A plastic door leaf on a delivery robot needs a hinge frame behind it. One design has to serve the left and the right leaf, 6,000 a year in all.

Datum: the hinge line at mid-height. Two flanged bearings, 16 mm outside and 5 mm wide with a 1.1 mm flange, sit with their flanges outward on faces 313.3 mm apart. The leaf offers six screw bosses, at 56 and 74 mm from the hinge line and at heights -125, 0 and 125. Their seats lie 25.5 mm off the plane through the hinge line. The three bosses at 56 carry hollow pilots, 5.7 mm across and 2 high.

A gear sector sits on the outer face of one end, round the bearing's flange, held by two M3 screws 16 mm from the hinge and 52 degrees apart. At the other end a fixed post, 10 mm across and 26.5 mm from the hinge, must stop the leaf at 80 degrees open. A guest may then push on with 50 N, 242 mm out. Angles round the hinge line count from the plane of the 56 and 74 mm, on the bosses' side of the hinge, and turn away from their seats: the post stands at 45 degrees with the leaf shut and at 125 with it open, and the middle between the sector's screws lies at 75.

Two bearing seats far apart and a flat face for the leaf make a C. I fold it from 4 mm S355 and ream both seats in line after bending, since two bends alone wouldn't align them. The sheet is about as thick as the bearing behind its flange.

The web is 32 mm wide and takes all six screws. One round hole and two slots along the hinge line receive the pilots, so the leaf's position is set without adjustment and its shrinkage has room.

Both arms are alike, each with the sector's two threads and the stop's fingers. Turned over, the piece therefore serves the other side.

The open stop is a finger 12 mm wide. The guest's push is 50 x 0.242 = 12 N m, or about 500 N at the post, which touches the finger 24 mm out. At the edge of the bearing hole, 16 mm from the contact, a bare finger would bear 84 MPa; the plate between the fingers lowers that. A second finger only catches a carrier without its leaf, 2 degrees past shut.

It is zinc plated, with the bearing seats masked.

The model, in build123d:

```python
"""Lower carrier. The hinge line is y, with its mid-height at the origin; the web's outer face looks along z."""

import math
from build123d import *

SIDES = (-1, 1)
UP = (0, 0, 1)
CLEAR = {3: 3.4, 4: 4.5, 5: 5.5, 6: 6.6}  # clearance holes, ISO 273 medium
PRESS_BEARING = 0.01
DRAFT = 1
BAND_Z = 589
DOOR_BACK = -126
DECK_THICK = 3
LOWER_DECK_Z = 247
POST_TOP = 835
HINGE_AT, DOOR_SWING = (204, DOOR_BACK - 11), 80
DRIVE_BEARING = (190, 136)  # from the right hinge to the pinion of the lower and the upper leaf
BEARING, BEARING_FLANGE = (8, 16, 5), (18, 1.1)  # F688
HINGE_COLLAR = (10.5, 10.5)
END_PLAY = 1
CARRIER_THICK, CARRIER_BEND, CARRIER_WEB, CARRIER_REACH, CARRIER_OUT = 4, 7.5, 32, 65, 25.5  # the web's width, and its place from the hinge
CARRIER_LIFT = DECK_THICK / 2 + HINGE_COLLAR[1] + BEARING_FLANGE[1]
CARRIER_Z = ((LOWER_DECK_Z + DECK_THICK / 2 + CARRIER_LIFT, BAND_Z - CARRIER_LIFT - END_PLAY),
             (BAND_Z + CARRIER_LIFT, POST_TOP - HINGE_COLLAR[1] - BEARING_FLANGE[1] - END_PLAY))
LEAF_ROWS = ((-125, 0, 125), (-52, 0, 72))  # heights of the lower and the upper leaf's screws, from the carrier's middle
LEAF_SPREAD, LEAF_PILOT = 18, (5.7, 2)  # pilots on a leaf's bosses set its gaps: diameter, height
DOOR_STOP, DOOR_STOP_R, FINGER = (10, 15), 26.5, (27.5, 12)  # a post inboard of the hinge, and the finger that meets it when the leaf is open
FINGER_SPARE = 2  # a second finger only catches a carrier without its leaf, so many degrees past shut
SECTOR_SCREWS = (16, 26)


def spot(x, y, z, way=UP):
    """A plane at a point; its z is the way from which a screw or piece comes."""
    return Plane((x, y, z), x_dir=(1, 0, 0) if way[0] == 0 else (-way[1], way[0], 0), z_dir=way)


def on(plane, x=0, y=0, z=0, flip=False):
    return Plane(plane.from_local_coords((x, y, z)), plane.x_dir, -plane.z_dir if flip else plane.z_dir)


def polar(r, angle):
    return r * math.cos(math.radians(angle)), r * math.sin(math.radians(angle))


def slope(angle):
    return math.tan(math.radians(angle))


def drive_plane(side, level, turn=0, r=0, lift=DECK_THICK / 2):
    """On the gears' side of the middle deck, r from the hinge; x points to the pinion, or turn degrees on in the way of opening."""
    x, y = polar(1, DRIVE_BEARING[level] + turn)
    return Plane((side * (HINGE_AT[0] + r * x), HINGE_AT[1] + r * y, BAND_Z + SIDES[level] * lift), (side * x, y, 0), (0, 0, SIDES[level]))


def carrier_plane(side, level):
    """On the hinge line at the carrier's middle; z points at the leaf's corner and x from the hinge along the web."""
    return Plane((side * HINGE_AT[0], HINGE_AT[1], sum(CARRIER_Z[level]) / 2), (-side, -1, 0), (side, -1, 0))


def leaf_screws(rows):
    return [(CARRIER_REACH + end * LEAF_SPREAD / 2, z) for z in rows for end in SIDES]


SECTOR_HOLES = [polar(SECTOR_SCREWS[0], end * SECTOR_SCREWS[1]) for end in SIDES]


def outline(points, radius=0):
    """A face from corners; a corner's own radius may stand third."""
    face = Face(Wire.make_polygon([p[:2] for p in points]))
    for p in points:
        if r := p[2] if len(p) > 2 else radius:
            face = face.fillet_2d(r, [face.vertices().sort_by_distance((*p[:2], 0))[0]])
    return face if face.normal_at().Z > 0 else -face


def prism(plane, points, low, high, radius=0, mode=Mode.ADD):
    return extrude(plane.offset(low) * outline(points, radius), high - low, dir=plane.z_dir, mode=mode)


def block(plane, wide, high, low, top, radius=0, at=((0, 0),), mode=Mode.ADD):
    with BuildSketch(plane.offset(low)) as plan:
        with Locations(*at):
            if 2 * radius >= min(wide, high):
                SlotOverall(max(wide, high), min(wide, high), rotation=90 * (high > wide))
            elif radius:
                RectangleRounded(wide, high, radius)
            else:
                Rectangle(wide, high)
    return extrude(plan.sketch, top - low, dir=plane.z_dir, mode=mode)


def rounds(plane, d, low, high, at=((0, 0),), mode=Mode.ADD):
    with BuildSketch(plane.offset(low)) as plan:
        with Locations(*at):
            Circle(d / 2)
    return extrude(plan.sketch, high - low, dir=plane.z_dir, mode=mode)


def holes(plane, d, low, high, at=((0, 0),)):
    rounds(plane, d, low, high, at, Mode.SUBTRACT)


def cone(plane, d, low, high, draft=DRAFT):
    """d across at low, and wider by its draft toward high."""
    return Solid.make_cone(d / 2, d / 2 + (high - low) * slope(draft), high - low, plane.offset(low))


def fold(plane, path, thick, low, high, radius=None):
    """Sheet to the left of a path, bent at a radius of its thickness unless one is given."""
    points, r = [Vector(*p) for p in path], radius or thick
    ways = [(b - a).normalized() for a, b in zip(points, points[1:])]
    near, far = [], []
    for p, a, b in zip(points, ways[:1] + ways, ways + ways[-1:]):
        turn, q = a.cross(b).Z, p + Vector(UP).cross(a + b) * (thick / (1 + a.dot(b)))
        radii = (r + thick, r) if turn > 0.01 else (r, r + thick) if turn < -0.01 else (0, 0)
        near.append((p.X, p.Y, radii[0]))
        far.append((q.X, q.Y, radii[1]))
    prism(plane, near + far[::-1], low, high)


def sector_plane(side, level):
    """On the carrier's arm, with z toward the middle deck and x through the middle tooth."""
    plane = drive_plane(side, level, -DOOR_SWING / 2)
    return Plane((plane.origin.X, plane.origin.Y, CARRIER_Z[level][1 - level]), plane.x_dir, -plane.z_dir)


level = 0

t, half, out = CARRIER_THICK, (CARRIER_Z[level][1] - CARRIER_Z[level][0]) / 2, CARRIER_OUT
near, far = CARRIER_REACH - CARRIER_WEB / 2, CARRIER_REACH + CARRIER_WEB / 2
screws = [carrier_plane(1, level).to_local_coords(on(sector_plane(1, level), *at).origin) for at in SECTOR_HOLES]
beside = math.degrees(math.asin((DOOR_STOP[0] + FINGER[1]) / 2 / DOOR_STOP_R))
shut, opened = beside + FINGER_SPARE - 45, -45 - beside - DOOR_SWING
with BuildPart() as part:
    fold(Plane.YZ, [(half, 6), (half, out), (-half, out), (-half, 6)], t, near, far, CARRIER_BEND)
    for end in SIDES:
        with BuildSketch(Plane.XZ.offset(end * (half - t / 2))):
            Circle(SECTOR_SCREWS[0] + 5)
            add(outline([(0, 0), polar(80, shut), polar(80, opened)]), mode=Mode.INTERSECT)
            Circle(11.5)
            add(outline([(0, -0.5), (far, -0.5, 4), (far, 11.5), (0, 11.5)]))
            for angle in (shut, opened):
                with Locations(Rot(Z=angle) * Pos(FINGER[0] / 2, 0)):
                    RectangleRounded(*FINGER, 2)
        extrude(amount=t / 2, both=True)
    holes(Plane.XZ, BEARING[1] - PRESS_BEARING, -half, half)
    for end in SIDES:  # lead-in for the bearings
        add(cone(spot(0, end * half, 0, (0, end, 0)), BEARING[1] - PRESS_BEARING, -0.3, 0.3, 45), mode=Mode.SUBTRACT)
    holes(Plane.XZ, 3, -half, half, [(p.X, p.Z) for p in screws])
    pattern = leaf_screws(sorted({end * z for z in LEAF_ROWS[level] for end in SIDES}, key=abs))
    middle, *outer = pattern[::2]  # a hole and slots take the leaf's pilots
    holes(Plane.XY, LEAF_PILOT[0] + 0.2, out - t, out, [middle])
    block(Plane.XY, LEAF_PILOT[0] + 0.2, LEAF_PILOT[0] + 1, out - t, out, LEAF_PILOT[0], outer, Mode.SUBTRACT)
    holes(Plane.XY, CLEAR[5], out - t, out, pattern[1::2])

result = part.part
```
